- Seats a capacitor under the edge of a small drone's top plate. Datum: z = 0 on the plate's underside; the plate's edge is at x = 15.5.
- Capacitor 8.4 mm across, lying along y, axis at x = 18.8, z = -2.6.
- A 16 mm battery strap centred at y = -1 bends over it and pushes it inward with up to 20 N.
- The plate is 2.5 mm thick and has a 2.7 mm hole at (10.6, 2). A battery pad lies on top, so nothing may stand proud.
- A tie 1.8 mm wide comes down through the plate at (12.6, -4) and goes round cradle and capacitor. Another passes at y = 8.5.
- M2 screw tips end 2 mm below the plate at (10, -11) and (10, 9).
- 300 a year.

The strap's push decides the shape. The seat is 15 mm long, nearly the strap's width, so the capacitor is backed where it is pressed. It follows the can from the plate's edge round to its underside, with 1.2 mm of wall at the lip and about 1.6 mm behind.

The push goes into the plate through a 2.5 mm peg: 20 N on 4.9 mm² is 4 MPa in shear. The peg is 2.2 mm tall, so it ends below the plate's top face. Adhesive holds the cradle up.

The peg stands on a foot 2 mm thick and 8 mm long, which fits between the two screw tips and stops 1.1 mm short of the thin tie. That tie runs down the flat back of the seat and pulls can and cradle together.

Printed PA12 suits this small hooked shape at 300 a year, with no mould to pay for.

The part in CadQuery (millimetres):

```python
"""Capacitor cradle. Drawn in the craft's frame, with z = 0 on the ground: the top plate's underside, the brief's z = 0, is at CEILING, z = 26.5. It lies under the top plate's edge"""

from math import cos, radians, sin
import cadquery as cq

BELLY = 2.5  # the craft rests on the heads of the lower frame screws
BOTTOM_T, TOP_T = 4, 2.5
BAY_H = 20
DECK = BELLY + BOTTOM_T
CEILING = DECK + BAY_H
BODY_HALF = 15.5
STACK_Y = -1
CAP_D = 8.4
CAP_SEAT_ANGLE = 38
CAP_BAND_Y = -4
CAP_X = BODY_HALF + CAP_D / 2 * cos(radians(CAP_SEAT_ANGLE))
CAP_Z = CEILING - CAP_D / 2 * sin(radians(CAP_SEAT_ANGLE))
CAP_BAND_X = 12.6
CAP_BAND_GROOVE = 2
CRADLE_WALL, CRADLE_LIP_ANGLE, CRADLE_FOOT_X, CRADLE_FOOT_T = 1.2, 245, 8.2, 2  # the can's seat, 1 mm shorter than the strap is wide
CRADLE_PEG, CRADLE_PEG_D = (10.6, 2), 2.5  # takes the strap's push into the top plate
SMALL_TIE_T = 0.8
STRAP_W = 16


def cradle_corners():
    """The back of the cradle, from the top plate down to its lip, as (x, z)."""
    back_x, r = CAP_BAND_X + SMALL_TIE_T / 2, CAP_D / 2 + CRADLE_WALL
    lip = [(CAP_X + r * cos(radians(angle)), CAP_Z + r * sin(radians(angle))) for angle in (CRADLE_LIP_ANGLE - 25, CRADLE_LIP_ANGLE)]
    return [(back_x, CEILING), (back_x, CAP_Z - 1), *lip]


foot_y = CAP_BAND_Y + CAP_BAND_GROOVE
can = (
    cq.Workplane("XZ", origin=(0, STACK_Y, 0))
    .moveTo(CAP_X, CAP_Z)
    .circle(CAP_D / 2)
    .extrude(STRAP_W / 2, both=True)
)
foot = cq.Workplane("XY", origin=(CRADLE_FOOT_X, foot_y, CEILING - CRADLE_FOOT_T)).box(
    CAP_BAND_X + 1 - CRADLE_FOOT_X, 2 * (CRADLE_PEG[1] - foot_y), CRADLE_FOOT_T, centered=False
)
peg = (
    cq.Workplane("XY", origin=(*CRADLE_PEG, CEILING))
    .circle(CRADLE_PEG_D / 2)
    .extrude(TOP_T - 0.3)
    .faces(">Z")
    .edges()
    .chamfer(0.3)
)
cradle = (
    cq.Workplane("XZ", origin=(0, STACK_Y, 0))
    .polyline([*cradle_corners(), (CAP_X, CAP_Z), (BODY_HALF - 0.8, CEILING)])
    .close()
    .extrude(STRAP_W / 2 - 0.5, both=True)
    .cut(can)
    .union(foot)
    .union(peg)
)

result = cradle
```
